We need 1,000,000 of these a year. Each holds one wire against a copper upright in a terminal block, and must carry itself on that upright without loading the plastic.

Datum: the upright's inner face, x outward, z up. The copper fills x = 0 to 1.6. It is 10.6 mm wide up to z = -1.5 and 7 mm above; from z = 0.9 its tip leans inward. Stranded wires, 1.5 to 16 mm² and up to 6.3 mm across, come down outside it against a grooved face. They must stand pulls of 40 to 100 N.

A 1 x 5.5 mm screwdriver comes down near x = -9, along a wall sloping from (-13.9, -7.2) to (-9.6, -15.4), and opens the clamp. A fixed post, x = -6.9 to -2.1 and z = -16.5 to -2.4, ends the stroke. Room ends at x = 13.4, z = -19.9 and, sideways, 5.3 mm from the upright's centre at the back wall and 5.9 mm at the open side. Beyond x = 8.7 there is only a slot for the strip's end, with a floor that falls from z = -4.1 to -6.1.

Since the plastic may carry no clamping force, the spring grips the copper from both sides. A 6.6 mm tongue bears on the inner face, and the strip loops round the post and back over the upright, where the outer edge of a window pulls the wire in.

I use 301 stainless spring strip, 0.65 x 10.2 mm, stamped, formed and stress relieved. The window is 7.5 mm wide, which clears the 7 mm neck, and 10.3 mm long, enough for 1.6 mm of copper, the tongue and the opening stroke. The bow's 4 mm inside radius is six thicknesses. Swung 24 degrees about the bow, the edge opens 6.4 mm. In the last third of that stroke the strip's end slides along the floor of its slot; on a clamped wire it stands free.

The program draws the spring shut on the upright, which is not its free shape. Free, the finished bow must stand 10 degrees wider, bent 151 degrees instead of 161, to press with 20 N when shut. It is formed 12 degrees wider still for the preset, a first full swing that gives it its set. Made as drawn, it would lose some 20 N and hold only about 65 x 1.45 = 94 N on a 16 mm² wire.

I estimate 85 N on a 16 mm² wire. Friction of 0.45 on both sides holds only 77 N, so the window is punched to lead with its sharp lower edge, and the spring is neither tumbled nor plated. With 1.0 at that edge it should hold 123 N; pull tests must confirm it.

CAD program (FreeCAD, mm):

```python
"""Cage spring, drawn shut on the bar, not free. Origin: where the tongue's tip bears on the bar; +x points outward."""

import math

import FreeCAD as App
import Part
from FreeCAD import Vector

BAR_T = 1.6
SPRING_T = 0.65
SPRING_W, TONGUE_W, TONGUE_LEAN = 10.2, 6.6, 5
SPRING_BENDS = [(5.1, 20, 2 * TONGUE_LEAN), (5, 4, -161), (9.7, 3.6, -106), (0.8, 42, -18)]  # heel, bow, shoulder, crown
TAIL, STUB = 1.3, 0.5  # the stub is what the cut-off leaves of the next tongue
WINDOW_L, WINDOW_W, WINDOW_R = 10.3, 7.5, 0.3
BITE_Z, BITE_LEAN = -1.4, 7  # the window is punched square to the strip, so the crosspiece leads with its sharp lower edge


def turned(vector, angle):
    """The vector turned in the XZ plane, from +x towards +z."""
    return App.Rotation(Vector(0, -1, 0), angle).multVec(vector)


def spring_path(shift):
    """The strip's middle line, shifted sideways: tongue, heel, bearing leg, bow, operating leg, shoulder, clamping leg and stub."""
    way, legs = turned(Vector(0, 0, -1), -TONGUE_LEAN), []
    end = Vector(-SPRING_T / 2, 0, 0) + turned(way, 90) * shift
    for flat, radius, angle in SPRING_BENDS:
        start = end + way * flat
        legs.append(Part.makeLine(end, start))
        arm = turned(way, 90) * (math.copysign(radius + SPRING_T / 2, angle) - shift)
        centre = start + arm
        end = centre - turned(arm, angle)
        legs.append(Part.Arc(start, centre - turned(arm, angle / 2), end).toShape())
        way = turned(way, angle)
    for length in (TAIL, STUB):
        legs.append(Part.makeLine(end, end + way * length))
        end = end + way * length
    return legs


def strip(legs, width):
    """A piece of the strip, from the pairs of lines along its two sides."""
    one, other = zip(*legs)
    last = Part.makeLine(one[-1].Vertexes[-1].Point, other[-1].Vertexes[-1].Point)
    first = Part.makeLine(other[0].Vertexes[0].Point, one[0].Vertexes[0].Point)
    face = Part.Face(Part.Wire([*one, last, *reversed(other), first]))
    face.translate(Vector(0, -width / 2, 0))
    return face.extrude(Vector(0, width, 0))


tongue, *loop, stub = zip(spring_path(-SPRING_T / 2), spring_path(SPRING_T / 2))
spring = strip(loop, SPRING_W)

# The window's outer edge is the crosspiece, which pulls the wire against the bar
depth = SPRING_BENDS[0][0]
window = Part.makeBox(WINDOW_L, WINDOW_W, depth, Vector(-WINDOW_L, -WINDOW_W / 2, -depth / 2))
window = window.makeFillet(WINDOW_R, [e for e in window.Edges if e.BoundBox.ZLength > depth / 2])
window.Placement = App.Placement(Vector(BAR_T, 0, BITE_Z), App.Rotation(Vector(0, 1, 0), BITE_LEAN))
spring = spring.cut(window)

spring = spring.multiFuse([strip([tongue], TONGUE_W), strip([stub], TONGUE_W)]).removeSplitter()

result = spring
Part.show(result)
```
